- Drive tyre of a robot mower, which must pull on wet grass up a 40% slope.
- Datum: wheel's axis and middle plane, in mm.
- The axle must run 113 above the lawn. The wheel arch is cut out at 116 radius, and its outer face leans in, from 23 outboard of the middle plane at its front foot to 15 at the top.
- The wheel is two discs of 94 radius, screwed together with 5 between their faces. Their rims reach 10 to either side of the middle.
- Five bosses, about 9 across, cross that gap on a 74.5 radius.
- Weight on the wheel: up to 50 N. Drive torque: 6 N m peak, either way.
- Sun, mud, stones; it should be replaceable.
- 8,000 a year.

Peak torque puts 6 / 0.113 = 53 N on the tread, more than friction between rubber and plastic should be trusted with. So the tyre has an inward web that the discs clamp. It is 6 mm thick in a 5 mm gap, and five eyes with 9.6 mm holes fit round the bosses. Even without the clamp, each boss would take only 6 / 0.0745 / 5 = 16 N. Undoing the discs frees the tyre.

The band is 34 mm wide and 10 mm thick, with its bore clear of the discs' rims. Lugs 5.5 mm high bring it to the 113 mm radius, 3 mm inside the arch's cut-out. At the top the tyre's side, 17 mm from the middle plane, stands up to 2 mm out of the arch's face; the cut-out keeps the two apart. There are two rows of 19, half a pitch apart, so a new lug meets the lawn every 19 mm.

Natural rubber is pressed in a two-part mould, whose parting steps between the two rows. Sun and ozone crack it when it is plain, so the compound must hold carbon black and an antiozonant.

The model, in build123d:

```python
"""Tyre."""

from functools import cache
from build123d import *

AXLE_Z = 113
TYRE_R, TYRE_BORE, TYRE_HALF = 107.5, 97.5, 17
LUGS, LUG_WIDE, LUG_GAP, LUG_TURN = 19, 7, 4, -5
SPOKES = 5
SCREW_R = 74.5
WEB_R = 84
WEB_T = 6


@cache
def make_tyre():
    with BuildPart() as tyre:
        with BuildSketch(Plane.XZ) as section:
            half = [(WEB_R, WEB_T / 2), (TYRE_BORE - 1, WEB_T / 2), (TYRE_BORE, TYRE_HALF), (TYRE_R, TYRE_HALF)]
            Polygon(*[(r, -z) for r, z in half], *reversed(half), align=None)
            fillet([v for v in section.vertices() if abs(v.X - TYRE_BORE) < 1.5], 1.5)
        revolve(axis=Axis.Z)
        for side in (1, -1):  # two rows of lugs, half a pitch apart
            with BuildSketch(Plane.XY.offset(side * LUG_GAP / 2)):
                with PolarLocations(0, LUGS, start_angle=LUG_TURN + (side < 0) * 180 / LUGS):
                    Polygon((TYRE_R - 1, -LUG_WIDE / 2 - 0.4), (AXLE_Z, -LUG_WIDE / 2 + 0.3), (AXLE_Z, LUG_WIDE / 2 - 0.3), (TYRE_R - 1, LUG_WIDE / 2 + 0.4), align=None)
                Circle(AXLE_Z, mode=Mode.INTERSECT)
            extrude(amount=side * (TYRE_HALF - LUG_GAP / 2))
        with BuildSketch(Plane.XY.offset(-WEB_T / 2)):  # eyes round the discs' screw bosses
            with PolarLocations(SCREW_R + 5, SPOKES):
                SlotCenterToCenter(10, 19)
            with PolarLocations(SCREW_R, SPOKES):
                Circle(4.8, mode=Mode.SUBTRACT)
        extrude(amount=WEB_T)
    return tyre.part


result = make_tyre()
```
